This link joins a robot's elbow housing to its wrist, with drive shafts turning inside. Datum: the rear joint face, on the shafts' axis.

- Rear: centring bore 150 mm, 10 deep; twelve M10 threads on a 192 circle, screwed from the front.
- Front, at 548 mm: reducer case 196 across, pilot 160 × 8, sixteen M8 on a 179 circle. Behind it, a pressed seal plate, 154 across, from 518 to 528. The grease between needs an inlet and an outlet, M10 × 1.
- The gauge that sets the roll axis to zero needs a reamed 6 mm hole in the right side of the front end, at 533, level with the axis.
- A 68 × 12 bearing ring sits from 8 behind the datum to 4 ahead, clamped by a plate with four M6 on an 88 circle. The shaft is 48 mm.
- A cable carrier rests 102 above the axis, at 105 and 420, on two M6 each, 40 apart.
- Bending at rest: 2.8 kN m at the rear, 1.5 at the front; double when braking. Roll torque: 2.5 kN m.
- 1,500 a year, in coolant mist.

Bending and torsion together ask for a closed round tube, and the shafts need its inside. I cast it in ductile iron with one sand core, which is held at both open ends. Iron also gives sound threads and bearing seats without inserts.

The tube is 142 mm across with a 9 mm wall. Where it begins, about 140 mm from the rear, it sees 2.5 kN m / 118 cm³ = 21 MPa at rest and 42 when braking.

At the front it widens to a 196 mm bell for the reducer, with the seal plate's bore behind the pilot. The rear flange is 216 mm across and 18 mm thick, with a 14 mm radius at its root. A relief behind the bolt circle gives the screw heads a flat seat. It cuts 5.7 mm deep into that radius and would leave a sharp corner, 172 mm across. So the corner is turned with a 1.2 mm radius, which the heads still clear.

The bearing sits inside the rear spigot, 0.15 mm proud at its nominal width, for the plate to clamp it. A standard ring may be 0.12 mm narrower; in a seat 11.95 mm deep it would lie 0.07 mm below the face and be loose. So the seat is 11.85 ± 0.02 mm deep, and even the narrowest ring stands 0.01 mm proud. The widest stands 0.17 mm proud, which the plate takes up by bending. Two cast posts carry the cable carrier. The grease ports are opposite each other, above and below the bell.

CAD program (CadQuery, mm):

```python
"""Forearm. X runs forward along the shafts' axis and Z up; the rear joint face, the brief's datum, lies at X = 420."""

import cadquery as cq

DRAFT = 1.5
PLAY = 0.05  # off the diameter of a pilot or sliding shaft
LEAD_IN = 0.5
GAUGE_PIN = 6  # each axis is at zero when the mastering gauge enters its pair of holes
PITCH = {6: 1, 8: 1.25}
CLEARANCE = {10: 11}
FOREARM_BACK, FOREARM_FRONT = 420, 968
FOREARM_R, FOREARM_WALL, FOREARM_FLANGE, FOREARM_FLANGE_T, FOREARM_PILOT, FOREARM_SPIGOT, FOREARM_CIRCLE = 71, 9, 108, 18, 150, 8, 192
FOREARM_STEP_X = 555
RELIEF_CORNER = 1.2  # radius at the foot of the relief for the flange's screw heads, which begin 2 further out
RETAINER_CIRCLE = 88
RETAINER_NIP = 0.15  # the bearing stands proud by this at its nominal width; its seat is 11.85 +/- 0.02 deep, as a ring may be 0.12 narrower
CARRIER_Z = 102
CARRIER_POSTS = (525, 840)
SHAFT_SHOULDER = 424
REDUCER_OD, REDUCER_PILOT, REDUCER_SPIGOT = 196, 160, 8
CASE_CIRCLE, CASE_COUNT, CASE_SCREW = 179, 16, 8
BEARING_OD = 68  # 6909
SEAL_PLATE_D = 154
SEAL_PLATE_DEPTH = 30
REAM_RUN_OUT, TAP_RUN_OUT = 2, 2  # the last in pitches


def spun(*profile):
    """A profile of (x, radius) corners revolved about X; a third number rounds that corner."""
    points = [corner[:2] for corner in profile]
    sketch = cq.Sketch().polygon([*points, points[0]])
    for x, r, *rounding in profile:
        if rounding:
            sketch = sketch.reset().vertices(cq.selectors.NearestToPointSelector((x, r, 0))).fillet(rounding[0])
    return cq.Workplane("XY").placeSketch(sketch.reset()).revolve(360, (0, 0, 0), (1, 0, 0))


def tapped(places, d, depth, pitch=0):
    """The room for threads that run down from the places on a workplane."""
    pitch = pitch or PITCH[d]
    thread = places.circle(d / 2).extrude(-depth)
    drilled = places.circle((d - pitch) / 2).extrude(-depth - TAP_RUN_OUT * pitch)
    return thread.union(drilled)


r, bell = FOREARM_R, REDUCER_OD / 2
back = FOREARM_BACK - FOREARM_SPIGOT
retainer_seat = back + RETAINER_NIP
flange = FOREARM_BACK + FOREARM_FLANGE_T + 2
spigot_r = FOREARM_PILOT / 2 - PLAY
bearing_r = BEARING_OD / 2
seal_plate = FOREARM_FRONT - SEAL_PLATE_DEPTH
pilot_floor = FOREARM_FRONT - REDUCER_SPIGOT - 1

# outside, with the spigot and rear flange
forearm = spun(
    (retainer_seat, 0), (retainer_seat, spigot_r - LEAD_IN + RETAINER_NIP), (back + LEAD_IN, spigot_r),
    (FOREARM_BACK, spigot_r), (FOREARM_BACK, FOREARM_FLANGE), (flange, FOREARM_FLANGE),
    (flange + 3, r + 9, 14), (FOREARM_STEP_X, r + 2), (FOREARM_STEP_X + 3, r), (885, r, 25),
    (922, bell, 20), (FOREARM_FRONT, bell), (FOREARM_FRONT, 0),
)

post = cq.Sketch().rect(60, 28).vertices().fillet(8).reset()
for x in CARRIER_POSTS:
    # the driver for the flange's screws passes beside it
    forearm = forearm.union(
        cq.Workplane("XY", origin=(x, 0, 50)).placeSketch(post).extrude(CARRIER_Z - 50, taper=DRAFT)
    )

# inside, from the bearing seat to the seats of the seal plate and reducer
forearm = forearm.cut(spun(
    (retainer_seat, 0), (retainer_seat, bearing_r + LEAD_IN - RETAINER_NIP), (back + LEAD_IN, bearing_r),
    (SHAFT_SHOULDER, bearing_r), (SHAFT_SHOULDER, 31.5), (SHAFT_SHOULDER + 2, 31.5), (SHAFT_SHOULDER + 2, 29),
    (432, 29), (435, r - FOREARM_WALL + 4, 12), (560, r - FOREARM_WALL), (900, r - FOREARM_WALL, 30),
    (932, 74, 20), (seal_plate, 74), (seal_plate, SEAL_PLATE_D / 2),
    (pilot_floor - LEAD_IN, SEAL_PLATE_D / 2), (pilot_floor, SEAL_PLATE_D / 2 + LEAD_IN),
    (pilot_floor, REDUCER_PILOT / 2), (FOREARM_FRONT - LEAD_IN, REDUCER_PILOT / 2),
    (FOREARM_FRONT, REDUCER_PILOT / 2 + LEAD_IN), (FOREARM_FRONT, 0),
))

# rear flange
relief = FOREARM_BACK + FOREARM_FLANGE_T
island = FOREARM_CIRCLE / 2 - 10
forearm = forearm.cut(spun((relief + 12, island), (relief + 12, 115), (relief, 115), (relief, island, RELIEF_CORNER)))
forearm = forearm.cut(
    cq.Workplane("ZY", origin=(FOREARM_BACK, 0, 0))
    .polarArray(FOREARM_CIRCLE / 2, 15, 360, 12)
    .circle(CLEARANCE[10] / 2)
    .extrude(-FOREARM_FLANGE_T - 1)
)
retainer_screws = cq.Workplane("ZY", origin=(retainer_seat, 0, 0)).polarArray(RETAINER_CIRCLE / 2, 45, 360, 4)
forearm = forearm.cut(tapped(retainer_screws, 6, 14))

# reducer seat
case_bolts = cq.Workplane("YZ", origin=(FOREARM_FRONT, 0, 0)).polarArray(
    CASE_CIRCLE / 2, 180 / CASE_COUNT, 360, CASE_COUNT
)
forearm = forearm.cut(tapped(case_bolts, CASE_SCREW, 1.75 * CASE_SCREW))

# carrier posts
carrier_screws = cq.Workplane("XY", origin=(0, 0, CARRIER_Z)).pushPoints(
    [(x + side, 0) for x in CARRIER_POSTS for side in (-20, 20)]
)
forearm = forearm.cut(tapped(carrier_screws, 6, 12))

# grease inlet and exhaust: M10 x 1, spot-faced
for plane, z in (("XY", bell - 2), ("YX", 2 - bell)):
    port = cq.Workplane(plane, origin=(FOREARM_FRONT - 15, 0, z))
    forearm = forearm.cut(port.circle(9).extrude(6))
    forearm = forearm.cut(tapped(port, 10, 10, 1))
    forearm = forearm.cut(port.circle(4).extrude(-24))

# jig
forearm = forearm.cut(
    cq.Workplane("XZ", origin=(FOREARM_FRONT - 15, -bell, 0)).circle(GAUGE_PIN / 2).extrude(-8 - REAM_RUN_OUT)
)

result = forearm
```
